- Closes the gear train of a micro servo, carries its output bearing and end stops, and mounts it in a toy car.
- Datum: middle of the lower face, x along the body, z up. The case below is 22.8 x 12.0, with locating lips 0.7 high inside a 20.8 x 10.0 outline.
- Mounting: two 2 mm screws at x ±14.25.
- Output at x 5.2: a wheel 10.68 across up to z 0.15; output wheel 10.48 across, z 3.15 to 6.65; lug above it to radius 5.2, 34° wide, pointing to +x at centre; shoulder 5.2 across, top at z 7.55; journal 4.4. Stop it at 90° each way against 0.15 N m.
- Pin 1.2 at x -1.3, end at z 8.2, side load up to 35 N. Its gears: 10.7 across, z 1.2 to 2.9; 4.3 across up to z 6.65, hub to 6.75.
- 1.0 thread-forming screws at (±10.25, ±4.85), tips at z 3.0.
- Label 5.8 x 10.4 x 0.1 on top, at x -7.9.
- Grease inside, dust outside. 200,000 a year.

The tall gears stand only round two axes, so I keep the deck at 5.5 mm and raise a keyhole-shaped tower 3 mm above it, instead of making the whole cover high. PA6 is moulded here because the walls, 1.0 mm in general, shrink to just under 0.5 mm beside the wheels. The inside is cored from below, with 0.5° of draft and the gate at a tab's end.

The roof is 0.8 mm thick. A raised collar lengthens the 4.49 mm output bore to 1.05 mm, and a disc over the pin leaves 0.4 mm of cover above its socket. A conical boss brings that socket down to the gear, with 0.15 mm of end float.

Two blocks under the roof meet the lug on 0.75 x 2.5 mm: 0.15 N m at 3.95 mm is 38 N, or 20 MPa.

The tabs are 2 mm thick, with 2.1 mm holes and blended roots. Pilot holes of 0.8 mm take the case screws, and a shallow recess takes the label.

The model, in build123d:

```python
"""Top cover. Origin in the middle of the upper seam."""

import math
from collections import namedtuple
from build123d import *

output_x = 5.2
gear_centres = 6.5
pin_x = output_x - gear_centres
stop_angle = 90
body_l, body_w, corner_r = 22.8, 12.0, 0.5  # at the upper seam
bottom_h, middle_h, cover_h, tower_h = 3.6, 9.4, 5.5, 3.0
lower_seam = bottom_h
upper_seam = lower_seam + middle_h
deck_top = upper_seam + cover_h
tower_top = deck_top + tower_h
case_draft = 0.5
slope = math.tan(math.radians(case_draft))
edge_r = 0.15
inside_r = 0.3
wall = 1.0
deck_t = 0.9
roof_t = 0.8
room_l, room_w, room_r = 21.0, 10.2, 0.4  # at the lower seam
gear_room_l, gear_room_w = body_l - 2 * wall, body_w - 2 * wall
play = 0.15  # room round what must not rub or bottom
lead_in, bore_lead_in = 0.2, 0.1
fit = 0.05  # the lips, and other pieces that are only placed
journal_fit = 0.09
tab_l, tab_w, tab_t, tab_r = 32.3, 10.0, 2.0, 0.6
tab_root_r, tab_blend_r = 0.45, 0.3
tab_hole_d, tab_hole_pitch = 2.1, 28.5  # for 2 mm mounting screws
tower_r, lobe_r, waist_r, tower_blend_r = 5.9, 3.1, 1.2, 0.25
collar_d, disc_d, collar_h = 6.2, 2.3, 0.25
dimple_x, dimple_d, dimple_depth, pip_d, pip_h, pip_dent_d = 0.6, 1.9, 0.25, 1.0, 0.2, 0.5
tower_roof_z = tower_top - roof_t
pin_boss_d, pin_boss_root_d = 2.2, 3.4
stop_r, stop_sweep = (2.7, 5.5), 35
deck_z = upper_seam - deck_t  # underside of the gear deck, over the motor
lip_lead_in = 0.15
screw_x, screw_y = 10.25, 4.85
screw_hole_d, pilot_d, screw_boss_r = 1.2, 0.8, 1.05
pin_d, pin_l, pin_z = 1.2, 12.0, 9.2
Teeth = namedtuple("Teeth", "count module pressure_angle shift tip_d form_d")
wheel_2 = Teeth(52, 0.2, 20, -0.3, 10.68, 9.92)
wheel_3 = Teeth(25, 0.4, 22.5, -0.14, 10.7, 9.34)
pinion_3, output_wheel = Teeth(7, 0.45, 25, 0.4, 4.3, 2.72), Teeth(21, 0.45, 25, 0.07, 10.48, 8.86)
face_1, face_2, face_3, output_face = 0.6, 0.9, 1.7, 3.5
hub_h = 0.1
wheel_gap, end_float = 0.25, 0.15  # between wheels that overlap; under the roof, on each axis, and over the second gear
wheel_2_z = deck_z + play
wheel_1_z = wheel_2_z + face_2 + wheel_gap
wheel_3_z = wheel_1_z + face_1 + 2 * hub_h
output_z = wheel_3_z + face_3 + wheel_gap
pinion_3_top = output_z + output_face + hub_h
journal_d = 4.4
lug_sweep = 34
label_t, label_r = 0.1, 0.6
top_label_l, top_label_w, top_label_x, top_label_gap = 5.8, 10.4, -7.9, 0.1
screw_places = [(sx * screw_x, sy * screw_y) for sx in (-1, 1) for sy in (-1, 1)]
on_base, hanging = (Align.CENTER, Align.CENTER, Align.MIN), (Align.CENTER, Align.CENTER, Align.MAX)


def polar(r, angle):
    return r * math.cos(math.radians(angle)), r * math.sin(math.radians(angle))


def tip_r(teeth):
    return teeth.tip_d / 2


def sector(radii, middle, sweep, z=0, x=0):
    """A part of a ring about (x, 0)."""
    angles = (middle - sweep / 2, middle, middle + sweep / 2)
    with BuildSketch(Plane((x, 0, z))) as outline:
        with BuildLine():
            for r in radii:
                ThreePointArc(*[polar(r, a) for a in angles])
            for a in angles[::2]:
                Line(*[polar(r, a) for r in radii])
        make_face()
    return outline.sketch


def keyhole(big_r, small_r, z):
    """The tower's plan: a lobe round the output and one round the gear pin."""
    with BuildSketch(Plane.XY.offset(z)) as outline:
        with Locations((output_x, 0)):
            Circle(big_r)
        with Locations((output_x - gear_centres / 2, 0)):
            SlotCenterToCenter(gear_centres, 2 * small_r)
        fillet(outline.vertices().filter_by_position(Axis.X, pin_x + fit, output_x - fit), waist_r)
    return outline.sketch


def room_outline(z, length=room_l, width=room_w, scallops=(), inset=0.0):
    """The inside of the case, with a screw column in each corner, and scalloped round the wheels given as (x, teeth)."""
    with BuildSketch(Plane.XY.offset(z)) as outline:
        Rectangle(length - 2 * inset, width - 2 * inset)
        with Locations(*screw_places):
            Circle(screw_boss_r + inset, mode=Mode.SUBTRACT)
        for x, teeth in scallops:
            with Locations((x, 0)):
                Circle(tip_r(teeth) + play + cover_h * slope / 2)
        fillet(outline.vertices(), room_r)
    return outline.sketch


def drafted(outline, height, top_r):
    """An upward extrusion whose sides lean in by the case's draft, rounded at its top."""
    with BuildPart() as prism:
        extrude(outline, height)
        draft(prism.faces().filter_by(Axis.Z, reverse=True), Plane.XY.offset(outline.center().Z), case_draft)
        fillet(prism.faces().sort_by(Axis.Z)[-1].edges(), top_r)
    return prism.part


def tower_with_blend():
    """The tower on its blend, which the cover's flanks cut short."""
    with BuildPart() as tower:
        with Locations((0, 0, cover_h)):
            Box(2 * body_l, 2 * body_w, edge_r, align=hanging)
        add(drafted(keyhole(tower_r, lobe_r, cover_h), tower_h, edge_r))
        deck = tower.faces().filter_by(Axis.Z).sort_by(Axis.Z)[1]
        fillet(deck.inner_wires()[0].edges(), tower_blend_r)
        extrude(keyhole(tower_r + tower_blend_r + fit, lobe_r + tower_blend_r + fit, 0), 2 * cover_h, mode=Mode.INTERSECT)
        with BuildSketch():
            RectangleRounded(body_l, body_w, corner_r)
        extrude(amount=2 * cover_h, taper=case_draft, mode=Mode.INTERSECT)
    return tower.part


top, roof, tower_foot = cover_h + tower_h, tower_roof_z - upper_seam, cover_h - wall - inside_r
with BuildPart() as cover:
    # Mounting tabs, blended into the end walls
    with BuildSketch() as plan:
        Rectangle(body_l, body_w)
        Rectangle(tab_l, tab_w)
        for x, y, radius in ((body_l, body_w, corner_r), (body_l, tab_w, tab_root_r), (tab_l, tab_w, tab_r)):
            fillet([v for v in plan.vertices() if math.dist((abs(v.X), abs(v.Y)), (x / 2, y / 2)) < fit], radius)
    extrude(amount=tab_t, taper=case_draft)
    fillet(cover.faces().sort_by(Axis.Z)[-1].edges(), edge_r)
    with BuildSketch():
        RectangleRounded(body_l, body_w, corner_r)
    extrude(amount=cover_h, taper=case_draft)
    fillet(cover.faces().sort_by(Axis.Z)[-1].edges(), edge_r)
    with BuildSketch(Plane.XZ):
        root_x = body_l / 2 - tab_t * slope
        on_wall, on_tab = (root_x - tab_blend_r * slope, tab_t + tab_blend_r), (root_x + tab_blend_r, tab_t)
        with BuildLine():
            Polyline(on_wall, (root_x - tab_blend_r, tab_t - tab_blend_r), on_tab)
            RadiusArc(on_tab, on_wall, tab_blend_r)
        make_face()
        mirror(about=Plane.YZ)
    extrude(amount=tab_w / 2 - edge_r, both=True)
    with GridLocations(tab_hole_pitch, 0, 2, 1):
        Cylinder(tab_hole_d / 2, tab_t, align=on_base, mode=Mode.SUBTRACT)
    # Tower, with the collar, the disc over the gear pin and the ringed dimple
    add(tower_with_blend())
    with BuildSketch(Plane.XY.offset(top)):
        with Locations((output_x, 0)):
            Circle(collar_d / 2)
        with Locations((pin_x, 0)):
            Circle(disc_d / 2)
    extrude(amount=collar_h)
    fillet(cover.edges().group_by(Axis.Z)[-1], edge_r / 2)
    with BuildSketch(Plane.XY.offset(top - dimple_depth)):
        with Locations((dimple_x, 0)):
            Circle(dimple_d / 2)
        with Locations((pin_x, 0)):
            Circle(disc_d / 2, mode=Mode.SUBTRACT)
    extrude(amount=dimple_depth, mode=Mode.SUBTRACT)
    with Locations((dimple_x, 0, top - dimple_depth)):
        Cone(pip_d / 2, (pip_d - pip_h) / 2, pip_h, align=on_base)
        with Locations((0, 0, pip_h)):
            Cone(pip_dent_d / 4, pip_dent_d / 2, pip_h / 2, align=hanging, mode=Mode.SUBTRACT)
    # Recess for the top label
    with BuildSketch(Plane.XY.offset(cover_h)):
        with Locations((top_label_x, 0)):
            RectangleRounded(top_label_l + 2 * top_label_gap, top_label_w + 2 * top_label_gap, label_r + top_label_gap)
    extrude(amount=-label_t, mode=Mode.SUBTRACT)
    # Gear room
    add(drafted(room_outline(0, gear_room_l, gear_room_w, ((pin_x, wheel_3), (output_x, wheel_2))), cover_h - wall, inside_r), mode=Mode.SUBTRACT)
    add(drafted(keyhole(tip_r(output_wheel) + play + cover_h * slope, tip_r(pinion_3) + 2 * play, tower_foot), roof - tower_foot, inside_r), mode=Mode.SUBTRACT)
    # Stops for the output's lug
    stop_z = output_z + output_face + play - upper_seam
    for side in (-1, 1):
        extrude(sector(stop_r, side * (stop_angle + lug_sweep / 2 + stop_sweep / 2), stop_sweep, stop_z, output_x), roof - stop_z)
    # Output bearing
    with Locations((output_x, 0, roof)):
        Cylinder((journal_d + journal_fit) / 2, roof_t + collar_h, align=on_base, mode=Mode.SUBTRACT)
        Cone((journal_d + journal_fit) / 2 + lip_lead_in, (journal_d + journal_fit) / 2, lip_lead_in, align=on_base, mode=Mode.SUBTRACT)
    # Boss and socket for the gear pin
    mouth = pinion_3_top + end_float
    with Locations((pin_x, 0, mouth - upper_seam)):
        Cone(pin_boss_d / 2, pin_boss_root_d / 2, tower_roof_z - mouth, align=on_base)
        Cylinder(pin_d / 2, pin_z + pin_l + end_float - mouth, align=on_base, mode=Mode.SUBTRACT)
        Cone(pin_d / 2 + bore_lead_in, pin_d / 2, bore_lead_in, align=on_base, mode=Mode.SUBTRACT)
    # Pilot holes for the case screws
    with Locations(*screw_places):
        Cylinder(pilot_d / 2, cover_h - wall, align=on_base, mode=Mode.SUBTRACT)
        Cone(screw_hole_d / 2, pilot_d / 2, lead_in, align=on_base, mode=Mode.SUBTRACT)

result = cover.part
```
